- Turns a piston's 6.9 mm rise into 6 mm of outward travel at three jaws 120° apart, and pulls them back. Heights from the gripper's base, piston down.
- Guide: 14 mm bore from 25.8 to 37.5, with an O-ring at 27.3 to 29.9.
- Jaw grooves: 8 wide, 3.12 deep, behind lips 3.54 thick and 4.2 apart; slope 41° from the axis, through radius 11 at 42.6.
- Room: 15 mm well above 37.5; pockets 9 wide, to radius 20.5, floor at 33.5; lid at 50.
- It drops in from above, past jaw noses held at radius 16.1.
- Below: a carrier to clamp, its seat at 18.5, bore 11; then a piston socket, bore 11, floor at 13.4, with an O-ring and an M6 bolt reaching 9.1 above that floor.
- Load: 1,375 N up, 1,267 N down; one jaw may take it all.
- 1,500 a year, greased.

Sliding hooks and a sealed rod in one piece call for a hard, ground surface, so this is C45: turned, milled to three arms, hardened, then ground on the stem and open ramps.

Each arm ends in a hook 7.6 mm wide and 3 mm thick on a 3.8 mm web. Pulling down, it bears on 3.4 × 6.75 = 23 mm². A third of 1,267 N, divided by sin 41°, is 644 N, or 28 MPa; one hook alone would see 84 MPa. The hook tips taper to find the grooves.

The head is 31 mm across, so it drops past the noses with 0.6 mm to spare. It is 8.6 mm high, which leaves 0.5 mm to the pocket floor when down and 0.5 mm to the lid when up. The 13 mm core clears the guide bore.

The 13.95 mm stem has a 30° lead-in for its O-ring. Its shoulder clamps the carrier. The 10.95 mm spigot stops 0.2 mm short of the piston's socket floor, so the bolt's force goes through the shoulder.

CAD program (CadQuery, mm):

```python
"""Wedge plunger. Its z runs up from the underside of the head, which lies 34 mm above the gripper's base with the piston down."""

import math
import cadquery as cq

JAW_ANGLES = (270, 30, 150)
RAMP_ANGLE = 41  # from the piston's axis
RAMP_SLOPE = math.tan(math.radians(RAMP_ANGLE))
EDGE = 0.3  # broken edges and small lead-ins
LEAD = 0.5  # lead-in of bores, spigots and guides
DRILL_POINT = 140
M6 = (6, 1)
ARM_POCKET_Z = 33.5
RAMP_R, RAMP_Z = 11, 42.6  # the upper edge of the ramps
HOOK_W, HOOK_T, WEB_W = 7.6, 3, 3.8
HOOK_GAP = 4  # groove behind the hook
HOOK_LEAD, HOOK_LEAD_SLOPE = 1, math.tan(math.radians(30))  # the hook's tip tapers and the slot between the lips flares over this length
END_TOP_Z = 9.5
PISTON_Z = END_TOP_Z
PISTON_H = 7.5
SOCKET_Z = 3.9
SOCKET_GAP = 0.2  # under the spigot's end, so that the bolt clamps piston and carrier against the stem's shoulder
CARRIER_Z = PISTON_Z + PISTON_H
CARRIER_FLOOR = 1.5
WEDGE_Z = ARM_POCKET_Z + 0.5
WEDGE_D, WEDGE_H = 31, RAMP_Z - WEDGE_Z  # over the arm tips, which are short enough to drop past the jaws' noses
STEM_D, STEM_L = 13.95, WEDGE_Z - CARRIER_Z - CARRIER_FLOOR
STEM_LEAD, STEM_LEAD_H = 0.45, 0.8  # 30 degree lead-in for the stem seal
TIP_D, TIP_L = 10.95, WEDGE_Z - STEM_L - PISTON_Z - SOCKET_Z - SOCKET_GAP  # the spigot through the carrier and into the piston
TIP_THREAD, TIP_DRILL = 11, 14
ARM_ANGLES = tuple((a - JAW_ANGLES[0]) % 360 for a in JAW_ANGLES)
CORE_D, ARM_ROOT_R = 13, 3.5  # the milled core stays clear of the stem's guide


def turned(points):
    """A piece turned about the z axis; points are (radius, z)."""
    return cq.Workplane("XZ").polyline(points).close().revolve(360, (0, 0, 0), (0, 1, 0))


def point_length(d):
    return d / 2 / math.tan(math.radians(DRILL_POINT / 2))


def tapped_hole(thread, depth, drilled):
    """A countersunk blind thread, from z = 0 downward."""
    r, core = thread[0] / 2, (thread[0] - thread[1]) / 2
    return turned([(0, 0), (r + EDGE, 0), (r, -EDGE), (r, -depth), (core, -depth), (core, -drilled), (0, -drilled - point_length(2 * core))])


def ramp_plane(base_z):
    """The ramp in a piece whose origin lies at base_z: x runs down the slope, z points at the jaw."""
    s, c = math.sin(math.radians(RAMP_ANGLE)), math.cos(math.radians(RAMP_ANGLE))
    return cq.Plane(origin=(RAMP_R, 0, RAMP_Z - base_z), xDir=(s, 0, -c), normal=(c, 0, s))


HOOK_END = WEDGE_H / math.cos(math.radians(RAMP_ANGLE)) - HOOK_T * RAMP_SLOPE
HOOK_TAPER = [(HOOK_END - HOOK_LEAD + run, HOOK_W / 2 - run * HOOK_LEAD_SLOPE) for run in (-HOOK_LEAD, 2 * HOOK_LEAD)]
WEDGE_STEM = [(TIP_D / 2 - LEAD, -STEM_L - TIP_L), (TIP_D / 2, -STEM_L - TIP_L + LEAD), (TIP_D / 2, -STEM_L), (STEM_D / 2 - STEM_LEAD, -STEM_L), (STEM_D / 2, -STEM_L + STEM_LEAD_H), (STEM_D / 2, 0)]
WEDGE_HEAD = [(WEDGE_D / 2 - EDGE, 0), (WEDGE_D / 2, EDGE), (WEDGE_D / 2, WEDGE_H)]

bolt_thread = tapped_hole(M6, TIP_THREAD, TIP_DRILL)
wedge = turned([(0, -STEM_L - TIP_L), *WEDGE_STEM, *WEDGE_HEAD, (0, WEDGE_H)])

# three arms on a round core
milling = cq.Workplane("XY", origin=(0, 0, -EDGE))
arm = milling.center(WEDGE_D / 2, 0).rect(WEDGE_D, HOOK_W).extrude(WEDGE_H + EDGE)
arms = milling.circle(CORE_D / 2).extrude(WEDGE_H + EDGE)
for angle in ARM_ANGLES:
    arms = arms.union(arm.rotate((0, 0, 0), (0, 0, 1), angle))
arms = (
    arms.edges("|Z")
    .filter(lambda e: math.hypot(e.Center().x, e.Center().y) < STEM_D)
    .fillet(ARM_ROOT_R)
)
waste = milling.circle(WEDGE_D * 2).extrude(WEDGE_H + EDGE).cut(arms)
wedge = wedge.cut(waste)

# ramps, and the grooves that leave a hook on a web
ramp = ramp_plane(WEDGE_Z)
slope = cq.Workplane(ramp).box(WEDGE_D, 2 * HOOK_W, WEDGE_H, centered=(True, True, False))
grooves = (
    cq.Workplane(ramp)
    .workplane(offset=-HOOK_T - HOOK_GAP)
    .pushPoints([(0, side * (WEB_W + STEM_D) / 2) for side in (-1, 1)])
    .box(WEDGE_D, STEM_D, HOOK_GAP, centered=(True, True, False))
)
# lead-in on both sides of each hook's tip
taper = [*HOOK_TAPER, (HOOK_TAPER[1][0], HOOK_TAPER[0][1])]
lead_in = (
    cq.Workplane(ramp)
    .polyline(taper).close()
    .polyline([(x, -y) for x, y in taper]).close()
    .extrude(-HOOK_T)
)
for angle in ARM_ANGLES:
    for tool in (slope, grooves, lead_in):
        wedge = wedge.cut(tool.rotate((0, 0, 0), (0, 0, 1), angle))

wedge = wedge.cut(bolt_thread.rotate((0, 0, 0), (1, 0, 0), 180).translate((0, 0, -STEM_L - TIP_L)))

result = wedge
```
